A robot's head tilts on a bent fork, and at the fork's second cheek this part must both carry the cheek and pass an axle screw's clamping force to a bearing. Measured outward from the bearing's inner ring, which is 12.2 mm across, the cheek lies from 8.5 to 13.5 mm with a 12 mm hole, and the 8 mm axle ends at 14.0 mm, where an M5 screw with a 15 mm washer closes the stack; a position sensor between bearing and cheek grips a 12 mm diameter. Bending leaves the cheek's place uncertain by some tenths of a millimetre, it carries half of a 2.6 kg head through 30° of tilt, and two are needed a year.

If the screw clamped the cheek itself, it would bend the fork or leave the bearing loose, depending on how the fork came off the brake. So the bush slides through the cheek and the screw presses only on the bush.

Its length is 14.5 mm. It stands 0.5 mm past the axle's end, so the washer meets the bush first, and 1 mm past the cheek, so the cheek may lie that much further out and still float.

The outside is 11.98 mm: a hand-push fit in the cheek, right for the sensor, and just smaller than the inner ring, so it cannot rub on the rest of the bearing. The bore is reamed to 8 mm. About 13 N of head weight asks little of it; the screw asks far more. Tightened to 3 N m, it presses with about 3 kN, or 80 MPa on the 37 mm² of end face between the chamfers. Aluminium 6061-T6 yields at about 240 MPa, so turned bar of it is enough. Chamfers of 0.4 mm help it into the cheek.

CAD program (FreeCAD, mm):

```python
"""Tilt bush."""

import FreeCAD as App
import Part
from FreeCAD import Vector

SLIP = 0.02  # under size: shafts and pilots that are pushed in by hand
BEARINGS = {"6005": (25, 47, 12, 32), "6004": (20, 42, 12, 27), "6802": (15, 24, 5, 17.9),  # bore, outside, width, over the inner ring
            "F6001": (12, 28, 8, 16.8), "F6000": (10, 26, 8, 14.8), "F608": (8, 22, 7, 12.2)}
BEARING_FLANGE_T = 1.5
bearing = "F608"
SIDE_T = 4
FORK_T = 5
POT_CHEEK = 14
BUSH_OVER, BUSH_PROUD = 4, 1  # the axle's bush is so much thicker than the axle, and stands so far out of the fork


def bush_d(bearing):
    return BEARINGS[bearing][0] + BUSH_OVER - SLIP


length = POT_CHEEK + FORK_T + BUSH_PROUD - SIDE_T - BEARING_FLANGE_T
bush = Part.makeCylinder(bush_d(bearing) / 2, length)
bush = bush.cut(Part.makeCylinder(BEARINGS[bearing][0] / 2, length + 2, Vector(0, 0, -1)))
bush = bush.makeChamfer(0.4, [e for e in bush.Edges if isinstance(e.Curve, Part.Circle)])

result = bush
Part.show(result)
```
